Operators of a driverless truck start, reset and set it up at a sloping console, and this panel carries the controls. It covers a window in a 3 mm plastic hood, 148 mm up the slope and 544 mm across; the hood is flat for at least 200 by 610 mm round it. Under the hood, beyond each end of the window, a steel strip 5 mm thick is glued, with two M4 threads; the four threads stand 162 mm apart up the slope and 572 mm across. The panel has to hold a 7 inch display, 130 by 190 mm over its rim with a body of 108 by 168 mm behind, six push buttons and a key switch. Those seven have 19 mm threads, rims of 25 to 26 mm and nuts behind. Thumbs press with about 50 N, often with oily hands. It should come off from outside. Annual need: 150.

The panel is handled all day, so I choose stainless 304, which needs no paint to wear off. It is laser-cut flat from 2 mm sheet with every opening in one pass.

At 180 by 590 mm it laps the window by about 15 mm or more on every side. Between the window's edges it spans 148 mm; 50 N on a strip 100 mm wide bends it by about 0.3 mm, which a thumb hardly notices.

The display sits in the middle, in an opening of 110 by 170 mm that clears its body by 1 mm a side, with four M3 holes under its rim. Three buttons stand on each side at a pitch of 35 mm, which leaves 10 mm between their rims. The key switch has its own place between one row and the display. Four holes in the corners take M4 screws into the strips under the hood, so the panel comes off from outside.

The part in build123d (millimetres):

```python
"""Console panel; x runs up the slope and is 0 at the slope's upper edge, z = 0 is the hood's surface."""

from collections import namedtuple
from build123d import *

SIDES = (-1, 1)
UP = (0, 0, 1)
DOWN = (0, 0, -1)
PANEL_U, PANEL_L, PANEL_W, PANEL_T = -105, 180, 590, 2  # middle along the slope, length, width
DISPLAY_L, DISPLAY_W, BUTTON_D = 130, 190, 19
BUTTONS, KEY_AT = [(u, y) for y in (-220, 200) for u in (-155, -120, -85)], (-150, -150)
CLEAR = {3: 3.4, 4: 4.5, 5: 5.5, 6: 6.6, 8: 9, 10: 11}
RISING, HANGING = (Align.CENTER, Align.CENTER, Align.MIN), (Align.CENTER, Align.CENTER, Align.MAX)


def plan(z):
    """Sketch in x, y; extrudes upward."""
    return Plane.XY.offset(z)


def facing(point, way):
    """A place whose z points along way."""
    return Location(Plane(point, z_dir=way))


def grid(a, b, middle=(0, 0)):
    return [(middle[0] + i * a / 2, middle[1] + k * b / 2) for i in SIDES for k in SIDES]


def outline(plane, points):
    """A closed outline; a third number rounds that corner."""
    if sum(a[0] * b[1] - a[1] * b[0] for a, b in zip(points, [*points[1:], points[0]])) < 0:
        points = points[::-1]
    with BuildSketch() as sketch:
        Polygon(*[p[:2] for p in points], align=None)
        for x, y, radius in [p for p in points if len(p) == 3 and p[2]]:
            fillet(sketch.vertices().sort_by_distance((x, y, 0))[0], radius)
    return plane * sketch.sketch


def rectangle(plane, a0, a1, b0, b1, radius=0):
    return outline(plane, [(a0, b0, radius), (a1, b0, radius), (a1, b1, radius), (a0, b1, radius)])


def boss(d, length, way, *points, mode=Mode.ADD):
    with Locations(*[facing(p, way) for p in points]):
        Cylinder(d / 2, length, align=RISING, mode=mode)


def drill(d, depth, way, *points):
    boss(d, depth, way, *points, mode=Mode.SUBTRACT)


Screws = namedtuple("Screws", "standard d length seats")  # every screw and stud has a nylon locking patch on its thread


def seats(way, *points):
    """Where screw heads bear; the shanks point along way."""
    return [facing(p, -Vector(way)) for p in points]


def at(places, screws):
    """A unit's screws at each place of that unit."""
    return screws._replace(seats=[p * seat for p in places for seat in screws.seats])


def clearance(*sets, hole=None):
    for screws in sets:
        with Locations(*[seat * Pos(0, 0, 0.1) for seat in screws.seats]):
            Cylinder((hole or CLEAR[screws.d]) / 2, screws.length + 0.1, align=HANGING, mode=Mode.SUBTRACT)


BUTTON = "ISO7380"
PANEL_SCREWS = Screws(BUTTON, 4, 10, seats(DOWN, *[(u, y, PANEL_T) for u, y in grid(PANEL_L - 18, PANEL_W - 18, (PANEL_U, 0))]))
DISPLAY_SCREWS = Screws(BUTTON, 3, 12, seats(DOWN, *[(u, y, 5) for u, y in grid(DISPLAY_L - 10, DISPLAY_W - 10, (PANEL_U, 0))]))

with BuildPart() as panel:
    extrude(rectangle(plan(0), PANEL_U - PANEL_L / 2, PANEL_U + PANEL_L / 2, -PANEL_W / 2, PANEL_W / 2, 10), PANEL_T)
    u, y = DISPLAY_L / 2 - 10, DISPLAY_W / 2 - 10
    extrude(rectangle(plan(0), PANEL_U - u, PANEL_U + u, -y, y, 2), PANEL_T, mode=Mode.SUBTRACT)
    drill(BUTTON_D + 0.3, PANEL_T, UP, *[(*p, 0) for p in (*BUTTONS, KEY_AT)])
    clearance(PANEL_SCREWS, at([Pos(0, 0, PANEL_T)], DISPLAY_SCREWS))

result = panel.part
```
